A lifeline's cable ends in a thimble, and this part joins it to the swivel of a snap hook. In a fall it must slide back on a sleeve and bare the sleeve's neck. Datum: the swivel's axis, x = 0 at the hook's 20.5 mm collar, cable toward -x.

- Cable side: a thimble with an eye 12 mm wide, and a 12 mm test pin.
- Sleeve: 13.8 mm neck from x = -0.8, swelling to 14.15 mm at a step at x = -8.8, then 16.3 mm to x = -14. It can only be fitted from the cable side.
- Two pins with 2.55 mm press-fit heads join eye and sleeve at x = -12, on opposite sides.
- After the pins shear, it slides 5 mm, wedges on the swelling and then bears on the step with up to 23 kN.
- A 16.2 mm nut and a cap on it reach back to x = -19.1.
- Outdoor use; 50,000 a year.

Loop and barrel are one drop forging in 42CrMo4, hardened and zinc plated. The loop is a round 7.3 mm bar, which passes the thimble's eye and is kind to it. Each leg takes 11.5 kN on 42 mm², or 275 MPa; the crown also bends, so a pull test must confirm it. Inside it is 24.3 mm wide, enough for the test pin and for bringing the sleeve in sideways.

The barrel is 20.5 mm across, flush with the collar. Its front has a 14 mm bore, 3.5 mm long, which clears the neck and wedges on the swelling. Behind it a 16.5 mm bore takes the sleeve and clears the nut. The shoulder between them, at x = -3.8, meets the step after 5 mm. The loop blocks the axis from behind, so the wide bore is cut through the narrow one. The 2.5 mm pin hole is drilled square to the loop's plane, where the bar isn't in the way.

The model, in FreeCAD:

```python
"""Swivel eye."""

import math
import FreeCAD as App
import Part
from FreeCAD import Vector

DRAFT, EDGE_R = 7, 1.5  # the forging's draft in degrees, and its edge radius
BARREL_D, BARREL_FRONT, BARREL_END, BARREL_BORE = 20.5, -0.3, -16.7, 16.5
BARREL_CONE = BARREL_D / 2 * math.tan(math.radians(DRAFT))
EYE_BAR, EYE_R, EYE_CENTRE, EYE_SHOULDER, EYE_SLOPE = 7.3, 15.8, -36.2, -12.8, 41
PIN_X, PIN_HOLE = -12, 2.5
BARREL_NECK = 14
BARREL_SHOULDER = -3.8


def turned(corners):
    """A round piece about X, from corners (x, radius)."""
    points = [Vector(x, r, 0) for x, r in corners]
    profile = Part.Face(Part.makePolygon(points + points[:1]))
    return profile.revolve(Vector(0, 0, 0), Vector(1, 0, 0), 360)


def eye_plate(radius, corners):
    """A plate as thick as the eye's bar, round about the eye's centre and with corners (x, y) towards the barrel."""
    z = -EYE_BAR / 2
    start, end = Vector(EYE_CENTRE, radius, z), Vector(EYE_CENTRE, -radius, z)
    sides = Part.makePolygon([start] + [Vector(x, y, z) for x, y in corners] + [end])
    arc = Part.Arc(end, Vector(EYE_CENTRE - radius, 0, z), start).toShape()
    return Part.Face(Part.Wire(sides.Edges + [arc])).extrude(Vector(0, 0, EYE_BAR))


def upright_edges(plate, x):
    """The edges through a plate's thickness at x."""
    return [e for e in plate.Edges if e.BoundBox.ZLength > EYE_BAR / 2 and abs(e.CenterOfMass.x - x) < 1e-3]


def eye_forging():
    """The loop and its solid barrel, up to the barrel's front."""
    outer, inner = EYE_R + EYE_BAR / 2, EYE_R - EYE_BAR / 2
    tip = EYE_SHOULDER + outer / math.tan(math.radians(EYE_SLOPE))

    # the end inside the loop has draft from the parting
    corners = [(BARREL_END - BARREL_CONE / 2, 0), (BARREL_END + 1.5 * BARREL_CONE, BARREL_D), (0, BARREL_D),
               (0, -BARREL_D), (BARREL_END + 1.5 * BARREL_CONE, -BARREL_D)]
    points = [Vector(x, BARREL_D, z) for x, z in corners]
    drafted = Part.Face(Part.makePolygon(points + points[:1])).extrude(Vector(0, -2 * BARREL_D, 0))
    drafted = drafted.makeFillet(10, [min(drafted.Edges, key=lambda e: e.CenterOfMass.x)])

    barrel = turned([(BARREL_END - 2, 0), (BARREL_END - 2, BARREL_D / 2), (BARREL_FRONT, BARREL_D / 2),
                     (BARREL_FRONT, 0)]).common(drafted)
    end_rim = [e for e in barrel.Edges
               if not isinstance(e.Curve, Part.Line) and e.BoundBox.XMax < BARREL_FRONT - 1]
    barrel = barrel.makeFillet(EDGE_R, end_rim)

    opening = eye_plate(inner, [(BARREL_END, inner), (BARREL_END, -inner)])
    opening = opening.makeFillet(3, upright_edges(opening, BARREL_END))

    beyond_front = Part.makeBox(outer, 3 * outer, 3 * outer,
                                Vector(BARREL_FRONT - 0.5, -1.5 * outer, -1.5 * outer))

    loop = eye_plate(outer, [(EYE_SHOULDER, outer), (tip, 0), (EYE_SHOULDER, -outer)])
    loop = loop.makeFillet(8, upright_edges(loop, EYE_SHOULDER))
    loop = loop.makeFillet(4, upright_edges(loop, tip))
    loop = loop.cut(opening)
    flat_edges = [e for e in loop.Edges if e.BoundBox.ZLength < EYE_BAR / 2]
    loop = loop.makeFillet(EYE_BAR / 2 - 0.05, flat_edges)
    loop = loop.cut(beyond_front)

    def at_joint(edge):
        """Whether an edge is where the loop meets the barrel."""
        middle = Part.Vertex(edge.valueAt(edge.getParameterByLength(edge.Length / 2)))
        return max(middle.distToShape(loop)[0], middle.distToShape(barrel)[0]) < 1e-3

    forging = loop.fuse(barrel)
    return forging.makeFillet(2, [e for e in forging.Edges if at_joint(e)])


bore = turned([(0, 0), (0, BARREL_NECK / 2), (BARREL_SHOULDER, BARREL_NECK / 2), (BARREL_SHOULDER, BARREL_BORE / 2),
               (BARREL_END - 3, BARREL_BORE / 2), (BARREL_END - 3, 0)])
pin_hole = Part.makeCylinder(PIN_HOLE / 2, 2 * BARREL_D, Vector(PIN_X, 0, -BARREL_D))

result = eye_forging().cut(bore).cut(pin_hole)
Part.show(result)
```
